Inside an underwater vehicle's tubular hull, a tray of electronics is carried by the rear flange and slides out with it. This piece joins tray and flange. Sizes are from the hull's axis, seen from astern.

- Hull bore: 150 mm, with a wider mouth at the stern. The piece goes in from astern and stops in the mouth, which is 152.6 mm wide at the piece's forward edge.
- Flange: a flat ring face with a 134 mm bore and four M3 threads on a 142 mm circle, at 45° to the vertical.
- Tray: two M4 nuts, 44 mm either side and 25 mm below the axis, in a face that lies against the piece.
- Two M3 socket screws point astern, 64.5 mm either side at axis height. A long 2.5 mm key must reach them past the piece.
- Plugs and cables need the space within 60 mm of the axis, down to 12 mm below it, and a 60 mm wide gap in the middle below that.
- Load: 38 N along the hull, from a 1.3 kg tray at 3 g.
- Dry air; two a year.

Cables want the middle and the flange offers only its rim, so the piece is a ring with two lugs. It is laser-cut from 5052-H32 sheet, 4.76 mm thick. The holes are narrower than that, so they are drilled.

The ring is 149 mm outside, at least 1.8 mm clear of the mouth all round, and 128 mm inside. Four 3.4 mm holes fit the flange.

The lugs reach in to 32 mm from the middle, between 15 and 36 mm below the axis, and leave a 64 mm gap for the cables. Each has a 4.5 mm hole for the tray's screw. Half the load, 19 N, acts about 15 mm in from the ring; on a lug 21 mm wide that is some 4 MPa.

The ring would cover more than half of each socket screw, so a notch of 4 mm radius lets the key past. About 6 mm of ring remains outside it.

CAD program (build123d, mm):

```python
"""Rear bulkhead. A ring on the rear flange, with two lugs for the tray and two notches that pass a key to two socket screws: x across, y up."""

import math
from build123d import *

CLEAR = {2.2: 2.6, 2.5: 2.7, 2.9: 3.2, 3: 3.4, 4: 4.5, 4.2: 4.5, 5: 5.5}
PORT, STARBOARD = -1, 1
SIDES = (PORT, STARBOARD)
TRAY_PCD = 142
BULKHEAD_D, BULKHEAD_BORE, BULKHEAD_T = 149, 128, 4.76
LUG_X, LUG_Z, LUG_R, KEY_WAY_R = 32, (-36, -15), 5, 4
EAR_SCREW_X = 44
EAR_SCREW_Z = -25
WEDGE_SCREW_X = 64.5


def span(ends):
    return ends[1] - ends[0]


def middle(ends):
    return sum(ends) / 2


def circle_of(d, count, first=0):
    return [(d / 2 * math.cos(a), d / 2 * math.sin(a)) for a in (math.radians(first + 360 * k / count) for k in range(count))]


TRAY_HOLES = circle_of(TRAY_PCD, 4, 45)
EAR_HOLES = [(s * EAR_SCREW_X, EAR_SCREW_Z) for s in SIDES]

with BuildPart() as bulkhead:
    with BuildSketch():
        Circle(BULKHEAD_D / 2)
        Circle(BULKHEAD_BORE / 2, mode=Mode.SUBTRACT)
        with Locations(*((s * (LUG_X + BULKHEAD_D / 4), middle(LUG_Z)) for s in SIDES)):
            RectangleRounded(BULKHEAD_D / 2, span(LUG_Z), LUG_R)
        Circle(BULKHEAD_D / 2, mode=Mode.INTERSECT)
        with GridLocations(2 * WEDGE_SCREW_X, 0, 2, 1):
            Circle(KEY_WAY_R, mode=Mode.SUBTRACT)
    extrude(amount=BULKHEAD_T)
    with Locations(*TRAY_HOLES):
        Hole(CLEAR[3] / 2)
    with Locations(*EAR_HOLES):
        Hole(CLEAR[4] / 2)

result = bulkhead.part
```
